- Job: one of eight like walls in a fan-shaped air bag that lifts a hand board from 0 to 90 degrees. Empty, the stack must lie flat in a 9 mm gap.
- Datum: the line across the fan where its layers would meet.
- On one face the wall joins its neighbour round its outside: the bag's flat floor or roof at the two ends of the stack, the like rim of the next wall between them. The smallest flat neighbour reaches from 23 to 122 mm from the datum and widens from 73 to 110 mm, with far corners of radius 36.
- On the other face it joins its mirror twin further in, so that the stack unfolds like a concertina.
- Air enters through a 6 mm port in the bag's floor, on the centre line, 84 mm from the datum, and must reach every pouch even from empty.
- Pressure: 20 kPa in use, 40 kPa at proof, which puts about 1.5 N on each millimetre of seam.
- 80,000 a year.

The wall must hold air, fold flat and join without glue, so I take 0.3 mm nylon cloth coated on both faces with TPU, which welds to itself. One face takes the outer weld and the other the inner, so cloth coated on one face won't do.

A flat sheet would pucker between an outer seam and an inner one. I stretch the cloth warm over a shallow dish instead. Its flat middle tilts 5.25 degrees from the rim, so eight walls stand relaxed at 42 degrees, near mid-stroke.

A flat rim 4 mm wide takes the outer weld. It runs from 24 to 122 mm and widens from 72 to 108 mm, inside the smallest flat neighbour. The inner flat is 57 mm long and 50 to 56 mm wide, with room for a second 4 mm weld round its edge.

A 12 mm hole at 80 mm passes the air on. It lies over the centre of the floor's port, so an empty wall cannot seal it. It ends where the inner weld begins.

The part in CadQuery (millimetres):

```python
"""Air bag wall. A shallow dish whose slope stretches the cloth by about 4 % at the far end, 9 % at the sides and 15 % at the near end; the bag's empty pleats lie flat."""

import cadquery as cq

LIFT = 42
BAG_WALLS = 8
BAG_WALL = 0.3
BAG_WELD = 4
BAG_STEP = LIFT / BAG_WALLS
BAG_WAIST = (33, 90, 25, 28, 12, 16)  # from and to along the fan, half widths and corner radii at these ends
BAG_CREST = (28, 118, 32, 50, 15, 32)
AIR_HOLE_X, AIR_HOLE_D = 80, 12  # the hole lies over the port in the bag's floor, so that no empty wall shuts it


def outline(shape, more=0):
    start, end, narrow, wide, small, large = shape
    x0, x1 = start - more, end + more
    y0, y1 = narrow + more, wide + more
    wire = cq.Wire.makePolygon([cq.Vector(x0, -y0), cq.Vector(x1, -y1), cq.Vector(x1, y1), cq.Vector(x0, y0)], close=True)
    wire = wire.fillet2D(small + more, list(wire.vertices("<X")))
    return wire.fillet2D(large + more, list(wire.vertices(">X")))


WAIST = cq.Location((0, 0, 0), (0, 1, 0), -BAG_STEP)


def bag_dish(less):
    """A wall's bulge from its rim to its waist, lowered by less; x runs along the fan from its apex."""
    crest = outline(BAG_CREST).moved(cq.Location((0, 0, BAG_WALL - less)))
    waist = outline(BAG_WAIST).moved(WAIST * cq.Location((0, 0, -less)))
    return cq.Workplane(obj=cq.Solid.makeLoft([crest, waist], True))


air_hole = cq.Workplane(cq.Plane(WAIST)).center(AIR_HOLE_X, 0).circle(AIR_HOLE_D / 2).extrude(1, both=True)

result = (
    cq.Workplane(obj=outline(BAG_CREST, BAG_WELD))
    .toPending()
    .extrude(BAG_WALL)
    .union(bag_dish(0))
    .cut(bag_dish(BAG_WALL))
    .cut(air_hole)
)
```
